- Protects the aluminium nose of an impact driver, and whatever it bumps into. The tool must survive 1 m falls onto concrete.
- Datum: the nose's front end, on the axis. Distances run backward.
- Nose: 26 mm in diameter at 6.6, 39 at 8.1, 43.2 at 10.1, 44.8 at 14.6, 45.2 at 17.6 and 46 at 47.2.
- A groove of 43.6 mm diameter runs from 15.1 to 16.8.
- A zigzag rib stands on the nose behind the cover, on both sides. Its front edge lies 3.3 mm ahead of this line (distance, height): (34.6, 35), (40.6, 19), (21.6, 14.5), (25.1, -4), (33.1, -8.5), (26.1, -21.5), (21.1, -22), (18.1, -35). Its top is at radius 27.7 at 29.1, and 25.8 at 17.1.
- Ahead of the datum a 17.5 mm sleeve turns. Fingers grip it from 8 mm on, where it widens to 19 mm. The cover goes on over it.
- Grease, oil, warmth. 200,000 a year; replaceable by hand.

Grease and falls both point to nitrile rubber. Press-moulded in one piece, it stretches over the nose and needs no fastener.

An inner lip fills the groove and holds the cover on. Only 0.6 mm of it catches behind the nose's 44.8 mm bead, so it strips off the mould's core and can be pulled off by hand. The rear edge follows the zigzag rib, which keeps the cover from turning.

The wall is 4 mm thick at 18 mm behind the front. Further forward the cover stands clear of the nose, by about 4.5 mm at 2 mm behind the front, so it can give before the metal is hit. The surface lies 0.8 mm above the rib and takes the knock first. Raised pads on the sides grow toward the front.

The cover ends 5.4 mm ahead of the nose, short of the fingers' grip. Its 19.4 mm hole leaves nearly 1 mm round the turning sleeve.

The model, in CadQuery:

```python
"""Nose cover. x runs forward along the axis and z up; the nose's front end, the brief's datum, lies at x = FRONT_X = 130.1."""

import cadquery as cq

ZIGZAG = [(95.5, 35), (89.5, 19), (108.5, 14.5), (105, -4), (97, -8.5), (104, -21.5), (109, -22), (112, -35), (150, -35), (150, 35)]  # x, height: all that lies ahead of the brief's zigzag line
CASE_X = 65
BUSH_X = 119.6
COLLAR_X = 82.5
BUSH_D = 20
BUSH_LENGTH = 7.5
SEAL_WIDTH = 3
FRONT_X = BUSH_X + BUSH_LENGTH + SEAL_WIDTH
CASE_OUT = [(25, CASE_X), (25, COLLAR_X), (23, COLLAR_X + 0.4), (22.6, 112.5), (21.8, 113.3), (21.8, 115), (22.4, 115.5), (21.7, 116.6), (21.6, 120), (19.5, 122), (14, 122.4), (13, 123.5), (12.8, FRONT_X - 1), (12, FRONT_X - 0.2), (BUSH_D / 2, FRONT_X)]
NOSE_OUT = [(29.4, 88), (28.5, 101), (26.6, 113), (23.3, 122), (19.6, 130.5), (17.4, 134.2), (13.5, 135.5)]
NOSE_IN = [(9.7, 135.5), (9.7, 130.5), (11.6, 130.5), (11.8, 133), (15, 132.3), (17.5, 128), (20.3, 122), *CASE_OUT[8:2:-1], (22.95, 88)]
NOSE_PADS = [([(95, 13.8), (126, 13.3), (124.5, 32), (95, 32)], 12), ([(95, -3), (123.5, -3.5), (117, -32), (95, -32)], 0)]  # side view, and the y from which each reaches out
PAD_FROM, PAD_SLOPE, BAND = 103, 0.06, 3.3  # the pads rise out of the cover toward the front


def nose_solid(slope=0):
    """The nose cover's outside, solid."""
    return (
        cq.Workplane("XY")
        .spline([(x, r + slope * (x - PAD_FROM)) for r, x in NOSE_OUT])
        .lineTo(NOSE_OUT[-1][1], 0)
        .lineTo(NOSE_OUT[0][1], 0)
        .close()
        .revolve(360, (0, 0, 0), (1, 0, 0))
    )


def nose_outside():
    nose = nose_solid()
    for side_view, near in NOSE_PADS:
        pad = (
            cq.Workplane("XZ", origin=(0, -near, 0))
            .polyline(side_view)
            .close()
            .extrude(40 - near)
            .edges("|Y")
            .fillet(2)
            .mirror("XZ", union=True)
        )
        nose = nose.union(nose_solid(PAD_SLOPE).intersect(pad))
    return nose


def nose_room():
    return (
        cq.Workplane("XZ")
        .polyline([(0, NOSE_IN[0][1]), *NOSE_IN, (0, NOSE_IN[-1][1])])
        .close()
        .revolve(360, (0, 0, 0), (0, 1, 0))
        .rotate((0, 0, 0), (0, 1, 0), 90)
    )


ahead = (
    cq.Workplane("XZ")
    .polyline(ZIGZAG)
    .close()
    .offset2D(-BAND, "intersection")
    .extrude(40, both=True)
)

result = nose_outside().intersect(ahead).cut(nose_room())
```
